In a block gripper, each side jaw slides on round shafts under the frame. The leading shaft is held at two places by this part.

- Frame: aluminium tube 80 wide with corner radius 6, running along the shaft. The part is joined permanently to its flat underside.
- Shaft: hardened, 25 h6, its axis 32 below the tube and under the tube's middle.
- Two parts hold one shaft, 365 apart, and must be in line although the frame distorts when it is built.
- The shaft must be locked, yet come out endwise for service with a hex key from one side.
- Load: up to 2 kN across the shaft, up or down, at every grip.
- Concrete dust. The weight counts toward the payload.
- 1600 a year.

Alignment after welding decides this design. The lug is laser-cut without its bore; once the frame is welded, each pair is drilled and reamed to 25 in line, so distortion doesn't matter.

The plate is 6061, 15 thick. A 2 kN load presses on the bore with 2000 / (25 × 15) = 5.3 MPa. Its foot is 68 wide, exactly the flat between the tube's corner radii, so the weld lies on flat metal. Below the foot it narrows to 50, which leaves 12.5 mm beside the shaft and 8.5 mm at its free end.

An M6 thread runs in from one flank, at half thickness, straight to the bore. Its set screw locks the shaft, and when it is loosened the shaft slides out endwise. No cap or split clamp is needed.

The model, in build123d:

```python
"""Guide lug, drawn upside down: the shaft's axis is z, and the foot that meets the tube's underside lies at y = -32."""

import math
from typing import NamedTuple
from build123d import *

def xyz(vector, digits=4):
    return [round(v, digits) + 0.0 for v in vector]


CENTRE = (0, 0)
LEAD_IN = 0.8
PITCH = {3: 0.5, 4: 0.7, 5: 0.8, 6: 1, 8: 1.25, 10: 1.5, 12: 1.75, 16: 2, 20: 2.5, 24: 3}


class Cut(NamedTuple):
    """A machined feature that runs along axis from start to end, at places given in the two other coordinates.

    kind: drill, tap, ream; bore (a fit, with a lead-in); pocket; face (runs out over the edge); groove (inside a bore);
    ring (a groove in a face); flat (between two corners, left by a cutter of diameter d). inner: the diameter that is open already, or stays.
    frame: for features that lie at a slant. lead: the length and angle of a countersink, or of a lead-in that is more than a broken edge.
    """

    kind: str
    at: list
    d: float
    start: float
    end: float
    axis: str = "Z"
    inner: float = 0
    through: bool = False
    pitch: float = 0
    frame: Location = Location()
    lead: tuple = ()

    def points(self, level):
        k = "XYZ".index(self.axis)
        return [(self.frame * Pos(*p[:k], level, *p[k:])).position for p in self.at]

    @property
    def way(self):
        return (self.points(self.end)[0] - self.points(self.start)[0]).normalized()

    def solids(self):
        depth, r = abs(self.end - self.start), self.d / 2
        if self.kind == "flat":
            square = self._replace(frame=Location())
            a, b = square.points(self.start)[0], square.points(self.end)[1]
            block = box(*(sorted(pair) for pair in zip(a, b)))
            return [self.frame * block.fillet(r, block.edges().filter_by(getattr(Axis, self.axis)))]
        if self.kind == "bore" or self.lead:
            length, angle = self.lead or (LEAD_IN, 45)
            tool = turned([(0, 0), (r + length * math.tan(math.radians(angle)), 0), (r, length), (r, depth), (0, depth)])
        else:
            tool = tube(self.inner if self.kind == "ring" else 0, self.d, 0, depth)
        return [Plane(p, z_dir=self.way) * tool for p in self.points(self.start)]

    def threads(self, male=False):
        return [{"male": male, "d": self.d, "pitch": self.pitch or PITCH[self.d], "from": xyz(a), "to": xyz(b)} for a, b in zip(self.points(self.start), self.points(self.end))]


def remove(*solids):
    add(list(solids), mode=Mode.SUBTRACT)


def machine(*cuts):
    remove(*(solid for cut in cuts for solid in cut.solids()))


def box(x, y, z):
    return Solid.make_box(x[1] - x[0], y[1] - y[0], z[1] - z[0], Plane((x[0], y[0], z[0])))


def corners(points):
    """The circles (x, y, r) that round the corners (x, y, radius) of an anticlockwise polygon; r is negative in a hollow corner."""
    circles = []
    for before, here, after in zip(points[-1:] + points[:-1], points, points[1:] + points[:1]):
        p = Vector(here[:2])
        a, b = (p - Vector(before[:2])).normalized(), (Vector(after[:2]) - p).normalized()
        r = math.copysign(here[2] if len(here) > 2 else 0, a.cross(b).Z)
        centre = p + Vector(-a.Y - b.Y, a.X + b.X) * (r / (1 + a.dot(b)))
        circles.append((centre.X, centre.Y, r))
    return circles


def belt(circles, inset=0.0):
    """The outline that runs anticlockwise round the circles, on their common tangents."""
    circles = [(Vector(x, y), r - inset) for x, y, r in circles]
    normals, edges = [], []
    for (a, ra), (b, rb) in zip(circles, circles[1:] + circles[:1]):
        normals.append(math.atan2((b - a).Y, (b - a).X) - math.acos((ra - rb) / (b - a).length))
    for k, (centre, r) in enumerate(circles):
        after, r_after = circles[(k + 1) % len(circles)]
        swing = (normals[k] - normals[k - 1]) % math.copysign(math.tau, r)
        ways = [Vector(math.cos(t), math.sin(t)) for t in (normals[k - 1], normals[k - 1] + swing / 2, normals[k])]
        if r:
            edges.append(Edge.make_three_point_arc(*(centre + way * r for way in ways)))
        edges.append(Edge.make_line(centre + ways[2] * r, after + ways[2] * r_after))
    return Wire(edges)


def outline(points):
    return Face(belt(corners(points)))


def turned(profile):
    """A body of revolution about z, from corners (r, z) or (r, z, radius)."""
    return Solid.revolve(Plane.XZ * outline(profile), 360, Axis.Z)


def tube(bore, d, z0, z1):
    return turned([(bore / 2, z0), (d / 2, z0), (d / 2, z1), (bore / 2, z1)])


class Plate(NamedTuple):
    """A flat piece on z = 0: its outline, the holes (places, diameter) that are cut with it, and those drilled afterwards."""

    shape: Face
    thickness: float
    holes: tuple = ()
    drilled: tuple = ()

    def blank(self):
        with BuildSketch() as sketch:
            add(self.shape)
            for at, d in self.holes:
                with Locations(*at):
                    Circle(d / 2, mode=Mode.SUBTRACT)
        return sketch.sketch.face()


GUIDE_D = 25
GUIDE_RISE = 32
GUIDE_LUG = Plate(outline([(-34, -GUIDE_RISE), (34, -GUIDE_RISE), (34, -26, 2), (25, -14, 6), (25, 21, 12), (-25, 21, 12), (-25, -14, 6), (-34, -26, 2)]), 15, (),
                  (Cut("ream", [CENTRE], GUIDE_D, 15, 0, through=True), Cut("tap", [(0, 7.5)], 6, 25, 11, "X", through=True)))
sizes = GUIDE_LUG

with BuildPart() as part:
    extrude(sizes.blank(), sizes.thickness, dir=(0, 0, 1))
    if sizes.drilled:
        machine(*sizes.drilled)

result = part.part
```
